Pairs of lugs hang from a steel plate and hold the rear eye of a linear actuator that lifts a robot's drive unit. The eye's axis lies 58 mm below the plate's underside. The eye is 20 mm wide and 20 mm across, turns on an 8 mm pin and tilts by up to 5°. The actuator's body, wider than the eye and 44 mm high, begins 14 mm from the pin's axis. It pushes with at most 1,500 N, level with the plate and shared by the two lugs. Each robot has two pairs, so 800 lugs are needed a year.

Each lug is a short cantilever with 750 N at its tip. The actuator's body limits its width: at 22 mm the lug ends 11 mm from the pin's axis and keeps 3 mm clear, or 1 mm at full tilt. With 5 mm of thickness the section modulus is 5 × 22² / 6 = 403 mm³, so the root sees 750 × 58 / 403 = 108 MPa. S235 stands that with a factor of two, and it welds well to the plate.

The shape is a plain strip with a round end, laser-cut. The hole is 8.2 mm, which leaves 6.9 mm of steel round it. I drill it after welding, through both lugs of a pair at once: two holes cut beforehand would be pulled out of line by the heat, and the pin would bind.

The part in build123d (millimetres):

```python
"""Actuator lug. The origin lies on the eye's axis, midway through the lug's thickness; y points up, and the plate's underside is at y = 58."""

import math
from build123d import *

LUG = 5
TOP_PLATE_Z = 258
LIFT_PIVOT = (-12, 238)
RAM_ARM = 43
RAM_STROKE = 40
RAM_CLOSED = 145
LIFT_SWING = 2 * math.degrees(math.asin(RAM_STROKE / 2 / RAM_ARM))
RAM_PIN = (LIFT_PIVOT[0] - RAM_STROKE / 2, LIFT_PIVOT[1] - RAM_ARM * math.cos(math.radians(LIFT_SWING / 2)))
RAM_FOOT = (RAM_PIN[0] - RAM_CLOSED, RAM_PIN[1])
LUG_HOLE = 8.2
drop = TOP_PLATE_Z - RAM_FOOT[1]
thickness = LUG

with BuildPart() as eye:
    with BuildSketch():
        Circle(11)
        Rectangle(22, drop, align=(Align.CENTER, Align.MIN))
    extrude(amount=thickness / 2, both=True)
    Hole(LUG_HOLE / 2)

result = eye.part
```
